Job: hold the fixed lower end of a leg's ball screw and pass its thrust, 2.8 kN at peak either way, into the leg's beam. Datum: screw axis at the underside of its bearing pair; z up, mm.

The pair is 26 across and 16 high. A retainer above it, on M4 screws at y ±18, must clamp the outer rings through a shim of 0.2 or more. A lock nut, 18 across, begins 2.5 below the pair, and a hook spanner must reach it. Between them turn a spacer ring, 16 across, and from 1.5 below the pair a tab washer, 21 across.

The beam's face is at y 26, x 2.5 to 28.5. It has M5 threads at x 13 and 23, z −7.8 and 24.2, and 4 mm pins at x 13 and 23, z 8.2.

At the end of the stroke the nut comes down to z 23.7 within 14 of the axis, and its bracket to z 37.7. The bracket's foot fills x below −14.5 from z 13.7 up, except for y ±11 up to z 26.7. The heads of its four M5 screws, 8.5 across, stand out from it to x −9.5, at y ±18.5, z 18.7 and 28.7. Twenty a year.

The thrust acts 26 mm in front of the beam, so it tries to tip the support with 2.8 kN × 26 mm = 73 Nm. I use the full 32 mm between the beam's screw rows, with a back plate 43 mm high and 9 mm thick. The thrust also acts 18 mm beside the middle of the four screws, so it turns the support on the beam's face with 2.8 kN × 18 mm = 50 Nm. Together with the thrust itself, that asks up to 1.2 kN of friction of one screw; an M5 of class 8.8, tightened to 7 kN, gives about 1.05 kN at a friction of 0.15. So the two pins, which keep the bearings in line with the screw, carry load too, and both their holes must stay round. Back plate and bearing lug are milled from one piece of 7075 and anodised.

The seat is 16.2 mm deep for a 16 mm pair. A shim is chosen to stand slightly proud, so the retainer presses on the rings and not on the aluminium. Below, a lip 2 mm thick carries the outer rings only. It ends above the lock nut, which leaves the nut's whole rim free for the spanner.

Round the bearings the lug is 16 mm in radius, a wall of 3 mm. Toward negative x it passes into the notch of the bracket's foot at the end of the stroke. Two ears of 5 mm radius hold the retainer's screws.

CAD program (CadQuery, mm):

```python
"""Screw support. Holds the ball screw's fixed end, and takes its thrust into the beam.
The brief's datum lies at x 31.5, y -20, z 104.3 here; the axes point the same way."""

import math
import cadquery as cq

PITCH = {2.5: 0.45, 3: 0.5, 4: 0.7, 5: 0.8, 6: 1, 8: 1.25, 10: 1.5}
CLEARANCE = {2.5: 2.9, 2.9: 3.4, 3: 3.4, 4: 4.5, 5: 5.5, 6: 6.6, 8: 9, 10: 10.5}
COUNTERBORE = {2.9: 6.5, 3: 6, 4: 8, 5: 9, 6: 11, 8: 14.5}
BEARINGS = {"688": (8, 16, 5), "6900": (10, 22, 6), "6000": (10, 26, 8), "7000": (10, 26, 8), "6001": (12, 28, 8)}  # bore, outside, width
LEAD_IN = 0.4
TIGHT = 0.01  # a bearing's seat is this much under its outer ring (N7)


def polar(r, angle, at=(0, 0)):
    return (at[0] + r * math.cos(math.radians(angle)), at[1] + r * math.sin(math.radians(angle)))


BEAM_X = (34, 60)
BEAM_Y = (6, 40)
SCREW_AT = (31.5, -20)
RETAINER_Z, PAIR_LIP, PAIR_R, EAR_AT, EAR_R, RETAINER = 120.5, 2, 16, 18, 5, 2.5
PAIR_SHIM = (20, 0.2)  # DIN 988 shim ring on the outer rings: bore, and thickness, which is chosen to stand 0.02 to 0.07 proud, so that the retainer clamps them
PAIR_Z = (RETAINER_Z - PAIR_SHIM[1] - 2 * BEARINGS["7000"][2], RETAINER_Z - PAIR_SHIM[1])
SUPPORT_X, SUPPORT_Y, SUPPORT_Z = (39, BEAM_X[1]), -3, (91, 134)
SUPPORT_MID = (sum(SUPPORT_X) / 2, sum(SUPPORT_Z) / 2)
SUPPORT_BOLT, SUPPORT_GRIP = 5, BEAM_Y[0] - SUPPORT_Y - 5.2
SUPPORT_PIN, SUPPORT_PIN_LENGTH = 4, 16
RETAINER_BOLT, RETAINER_BOLT_LENGTH = 4, 12


def belt(plane, discs):
    """What a belt would enclose round the discs (x, y, radius), which are listed anticlockwise."""
    def tangent(a, b):
        angle = math.degrees(math.atan2(b[1] - a[1], b[0] - a[0]) - math.acos((a[2] - b[2]) / math.dist(a[:2], b[:2])))
        return angle, [polar(c[2], angle, c[:2]) for c in (a, b)]

    runs = [tangent(a, b) for a, b in zip(discs, [*discs[1:], discs[0]])]
    outline = plane.moveTo(*runs[-1][1][1])
    for disc, (before, _), (after, (end, onward)) in zip(discs, [runs[-1], *runs[:-1]], runs):
        if disc[2]:
            outline = outline.threePointArc(polar(disc[2], before + (after - before) % 360 / 2, disc[:2]), end)
        outline = outline.lineTo(*onward)
    return outline.close()


# Round the fixed bearings and the retainer's two screws.
x, y = SCREW_AT
rear, ring, front = (x, y + EAR_AT, EAR_R), (x, y, PAIR_R), (x, y - EAR_AT, EAR_R)
housing = belt(
    cq.Workplane("XY", origin=(0, 0, RETAINER_Z)),
    [rear, ring, front, ring, (SUPPORT_X[1], SUPPORT_Y, 0), (SUPPORT_X[1], BEAM_Y[0], 0), (SUPPORT_X[0], BEAM_Y[0], 0)],
).extrude(PAIR_Z[0] - PAIR_LIP - RETAINER_Z)

part = (
    cq.Workplane("XY", origin=(SUPPORT_X[0], SUPPORT_Y, SUPPORT_Z[0]))
    .box(SUPPORT_X[1] - SUPPORT_X[0], BEAM_Y[0] - SUPPORT_Y, SUPPORT_Z[1] - SUPPORT_Z[0], centered=False)
    .union(housing)
)

# The bearings' seat, with its lead-in and lip
seat_r = (BEARINGS["7000"][1] - TIGHT) / 2
lip_r = (BEARINGS["7000"][1] - 4) / 2
seat_depth = RETAINER_Z - PAIR_Z[0]
bore = (
    cq.Workplane("XZ", origin=(*SCREW_AT, RETAINER_Z))
    .polyline([
        (0, 0),
        (seat_r + LEAD_IN, 0),
        (seat_r, -LEAD_IN),
        (seat_r, -seat_depth),
        (lip_r, -seat_depth),
        (lip_r, -seat_depth - PAIR_LIP),
        (0, -seat_depth - PAIR_LIP),
    ])
    .close()
    .revolve(360, (0, 0, 0), (0, 1, 0))
)
part = part.cut(bore)

# At the major diameter; tapped 1.5 pitches past the screw's tip and drilled 2 further.
pitch = PITCH[RETAINER_BOLT]
thread = math.ceil(2 * (RETAINER_BOLT_LENGTH - RETAINER + 1.5 * pitch)) / 2
retainer_face = cq.Workplane("XY", origin=(*SCREW_AT, RETAINER_Z))
retainer_spots = [(0, EAR_AT), (0, -EAR_AT)]
part = (
    part.copyWorkplane(retainer_face)
    .pushPoints(retainer_spots)
    .circle(RETAINER_BOLT / 2)
    .cutBlind(-thread)
    .copyWorkplane(retainer_face)
    .pushPoints(retainer_spots)
    .circle((RETAINER_BOLT - pitch) / 2)
    .cutBlind(-(thread + 2 * pitch))
)

# Through the piece under the heads; counterbored where it is thicker than the grip.
part = (
    part.copyWorkplane(cq.Workplane("XZ", origin=(SUPPORT_MID[0], SUPPORT_Y, SUPPORT_MID[1])))
    .rarray(10, 32, 2, 2)
    .cboreHole(CLEARANCE[SUPPORT_BOLT], COUNTERBORE[SUPPORT_BOLT], BEAM_Y[0] - SUPPORT_Y - SUPPORT_GRIP)
)

# Reamed, from the parting face into the piece.
beam_face = cq.Workplane("XZ", origin=(SUPPORT_MID[0], BEAM_Y[0], SUPPORT_MID[1]))
pin_spots = [(-5, 0), (5, 0)]
part = (
    part.copyWorkplane(beam_face)
    .pushPoints(pin_spots)
    .circle(SUPPORT_PIN / 2)
    .cutBlind(SUPPORT_PIN_LENGTH / 2 + 1.5)
    .copyWorkplane(beam_face)
    .pushPoints(pin_spots)
    .circle((SUPPORT_PIN - 0.2) / 2)
    .cutBlind(SUPPORT_PIN_LENGTH / 2 + 2)
)

result = part
```
